- The housing of an exoskeleton's unpowered ankle, at the foot of the shank strut. Ten a year.
- Datum: the ankle's pivot axis.
- Below: a steel stirrup 4 mm thick with an 8 mm pivot hole swings in it, from 3 degrees toe-down to 25 toe-up. At 25 degrees a horn on its front edge, 11.2 mm above the pivot and from 14.6 mm forward, must find a stop.
- Two 6 mm balls, 11 mm before and behind the pivot, press on the stirrup's upper edge with up to 35 N. Their springs need adjusting from above. The rear adjuster also has a 4 mm pin inside its spring, which stops the ball, and so the stirrup, at 3 degrees toe-down.
- Above: an adapter with a 20.1 mm slot seats 38 mm over the pivot, and has a central hole for an M6 screw.
- Load: 700 N under the toe, 98 mm ahead of the pivot.
- Indoors, beside a shoe.

Everything here lines up on one pivot and two spring channels, so I mill a single block of 7075, 34 mm wide and 20 thick. A 4.3 mm slot takes the stirrup, and its roof, 11.2 mm up, is the toe-up stop.

The pivot screw's 8 mm bore runs 2 mm into the second cheek before the M6 thread starts. Both cheeks then bear on the plain journal, and none of the load falls on the thread's relief. The head is sunk 2.5 mm.

Two 6.8 mm channels guide the balls and springs, and are tapped M8 for the top 16 mm to take the adjusters. An M6 thread between them holds the adapter.

The stop is the hard point. The toe load is 69 N m, or 4.3 kN at 15.8 mm, on a land of 2.4 x 4 mm: about 460 MPa. That is close to the alloy's yield, so the land may bed in slightly.

The part in FreeCAD (millimetres):

```python
"""Ankle body. The screw's head is on -y."""

import math
import FreeCAD as App
import Part
from FreeCAD import Vector

ANKLE_W, ANKLE_T, ANKLE_TOP, ANKLE_WAIST, ANKLE_NOSE, ANKLE_NOSE_W, ANKLE_NOSE_R = 34, 20, 38, -1, -12, 20, 7
ANKLE_SLOT_W, ANKLE_ROOF, ANKLE_LEAD_IN = 4.3, 11.2, 0.8
CHANNEL_X = 11
CHANNEL_D = 6.8
CHANNEL_FLOOR = -4
ADJUSTER_THREAD_L = 16
ANKLE_TAP_L, ANKLE_DRILL_L, MARK_Z, MARK_D = 14, 18, 16, 2.5
ANKLE_HEAD_D = 15
ANKLE_HEAD_T = 2.5
ANKLE_PIN_D = 8
ANKLE_SEAT = 2  # the screw's journal runs this far into the inner cheek, so that both cheeks bear on it


def tan(degrees):
    return math.tan(math.radians(degrees))


def polygon(points):
    """A face from its corners."""
    return Part.Face(Part.makePolygon(points + points[:1]))


def rod(d, start, end):
    """A round tool from one point to another: a drilled hole."""
    way = Vector(*end) - Vector(*start)
    return Part.makeCylinder(d / 2, way.Length, Vector(*start), way)


def across(d, z, reach=30):
    """A hole at height z, right through along y."""
    return rod(d, (0, -reach, z), (0, reach, z))


def flare(gap, z, size):
    """The lead-in of a slot that opens downward at height z, right through along x."""
    corners = [(-gap / 2 - size, z), (gap / 2 + size, z), (gap / 2, z + size), (-gap / 2, z + size)]
    return polygon([Vector(-ANKLE_W, y, h) for y, h in corners]).extrude(Vector(2 * ANKLE_W, 0, 0))


def ankle_block():
    half, nose = ANKLE_W / 2, ANKLE_NOSE_W / 2
    corners = [(half, ANKLE_TOP), (-half, ANKLE_TOP), (-half, ANKLE_WAIST), (-nose, ANKLE_NOSE), (nose, ANKLE_NOSE), (half, ANKLE_WAIST)]
    block = polygon([Vector(x, -ANKLE_T / 2, z) for x, z in corners]).extrude(Vector(0, ANKLE_T, 0))
    # the edges along y at the waist and the nose
    edges = [e for e in block.Edges if e.BoundBox.YLength > ANKLE_T / 2 and e.CenterOfMass.z < 0]
    return block.makeFillet(ANKLE_NOSE_R, edges)


def drilled(d, x, top, floor):
    """A blind hole down z that ends in the drill's point."""
    section = polygon([Vector(0, 0, top), Vector(d / 2, 0, top), Vector(d / 2, 0, floor), Vector(0, 0, floor - d / 2 / tan(70))])
    return section.revolve(Vector(0, 0, 0), Vector(0, 0, 1), 360).translated(Vector(x, 0, 0))


ANKLE_SEAT_FLOOR = ANKLE_SLOT_W / 2 + ANKLE_SEAT

face = -ANKLE_T / 2
body = ankle_block()
body = body.cut(Part.makeBox(2 * ANKLE_W, ANKLE_SLOT_W, ANKLE_W, Vector(-ANKLE_W, -ANKLE_SLOT_W / 2, ANKLE_ROOF - ANKLE_W)))
body = body.cut(flare(ANKLE_SLOT_W, ANKLE_NOSE, ANKLE_LEAD_IN))
for tool in (
    rod(ANKLE_HEAD_D + 0.2, (0, face, 0), (0, face + ANKLE_HEAD_T, 0)),
    rod(ANKLE_PIN_D, (0, face, 0), (0, ANKLE_SEAT_FLOOR, 0)),
    across(6, 0),
    across(MARK_D, MARK_Z),
):
    body = body.cut(tool)
for x in (-CHANNEL_X, CHANNEL_X):
    body = body.cut(drilled(CHANNEL_D, x, ANKLE_TOP, CHANNEL_FLOOR))
    body = body.cut(rod(8, (x, 0, ANKLE_TOP), (x, 0, ANKLE_TOP - ADJUSTER_THREAD_L)))
body = body.cut(drilled(5, 0, ANKLE_TOP, ANKLE_TOP - ANKLE_DRILL_L + 1))
body = body.cut(rod(6, (0, 0, ANKLE_TOP), (0, 0, ANKLE_TOP - ANKLE_TAP_L)))

result = body.removeSplitter()
Part.show(result)
```
